Please design the rod that pushes medicated pellets out of a cartridge and through a hollow needle. Distances are in mm, forward from the link pin of the carriage that drives it.

The rod passes a guide hole of 2.3 and a needle bore of 2.4. The carriage is moulded plastic; it can hold the rod's tail anywhere between 4.4 and 10, and the rod must not come loose either way. With the carriage at rest, the guide begins at 82 and the cartridge's room at 89.6; the tip must stay at least 1 behind that room. With the carriage fully forward, the needle's point is at 89.6, and the tip must end no more than 4 short of it.

If pellets jam, the push is up to 50 N at the start of the stroke and 80 N at its end. The return pull is 6 N. It touches medicine and disinfectant. 10,000 a year.

Both ends of travel set the same limit, 89.6 mm from the link pin. I put the tip at 87 mm, which leaves about 2.6 mm to the cartridge's room and 2.6 mm to the needle's point. With the tail at 6 mm the rod is 81 mm long.

Diameter 2.2 mm is a stock wire size and leaves 0.05 mm a side in the guide and 0.1 mm in the needle. Hard-drawn 301 stainless wire comes straight, stiff and rust-free, and needs only cutting, chamfering and a neck ground in its tail.

Buckling is worst at the start, with 72 mm free between carriage and guide: π² × 190,000 × 1.15 / 72² = about 415 N, eight times the 50 N of a jam.

A ground neck, 1.6 mm in diameter and 1.5 mm long, lets the plastic lock the tail. At 80 N it sees 40 MPa. Chamfers of 0.3 mm at both ends help the tip into guide, chamber and needle.

CAD program (FreeCAD, mm):

```python
"""Plunger, along z: its tail ends at z = 0, which lies 6 mm forward of the link pin, and its tip points to +z.

The neck in its tail is moulded into the carriage.
"""

import FreeCAD as App
import Part
from FreeCAD import Vector

PLUNGER_D = 2.2
PLUNGER_LENGTH = 81
PLUNGER_CHAMFER = 0.3
NECK_D, NECK_FROM, NECK_TO = 1.6, 1.2, 2.7


r, neck = PLUNGER_D / 2, NECK_D / 2

profile = Part.makePolygon([
    Vector(0, 0, 0),
    Vector(r - PLUNGER_CHAMFER, 0, 0),
    Vector(r, 0, PLUNGER_CHAMFER),
    Vector(r, 0, NECK_FROM),
    Vector(neck, 0, NECK_FROM),
    Vector(neck, 0, NECK_TO),
    Vector(r, 0, NECK_TO),
    Vector(r, 0, PLUNGER_LENGTH - PLUNGER_CHAMFER),
    Vector(r - PLUNGER_CHAMFER, 0, PLUNGER_LENGTH),
    Vector(0, 0, PLUNGER_LENGTH),
    Vector(0, 0, 0),
])

result = Part.Face(profile).revolve(Vector(0, 0, 0), Vector(0, 0, 1), 360)
Part.show(result)
```
